An 88 g battery pack must not rattle in a curtain robot, nor knock about when the parcel is dropped. Pads between the pack and the rear shell take up the gap.

- Pack: two round cells, 18.8 mm across, axes 18.6 mm apart. The valley between them is filled to 0.4 mm below the crowns.
- Shell: at each pad, two ribs about 1.2 mm thick and 5 mm apart stand 1.3 mm from the crowns, in a recess 27 mm wide.
- The pads stay on the pack while the shell is put on.
- Two per robot, 200,000 a year; indoor use.

The gap varies with the mouldings and the pack's sleeve, so the pad has to be soft and thicker than the gap. I take 2 mm foam: over the crowns it is squeezed to 1.3, or by 35 %, and the gap can grow 0.7 mm before the pack is loose.

A length of 26 mm spans both crowns. At its ends the cells have already curved back about 2 mm from the ribs, so a longer pad would press on nothing. A width of 8 mm covers the two ribs, which span 6.2 together, with some room for a pad stuck on slightly askew.

The pads are die cut from self-adhesive strip and stuck to the pack. Corners of 1 mm radius are less likely to lift than sharp ones.

The model, in CadQuery:

```python
"""Foam pad."""

import cadquery as cq

PAD = (26, 8, 2)
PAD_CORNER = 1


result = (
    cq.Workplane("XY")
    .rect(PAD[0], PAD[1])
    .extrude(PAD[2])
    .edges("|Z")
    .fillet(PAD_CORNER)
)
```
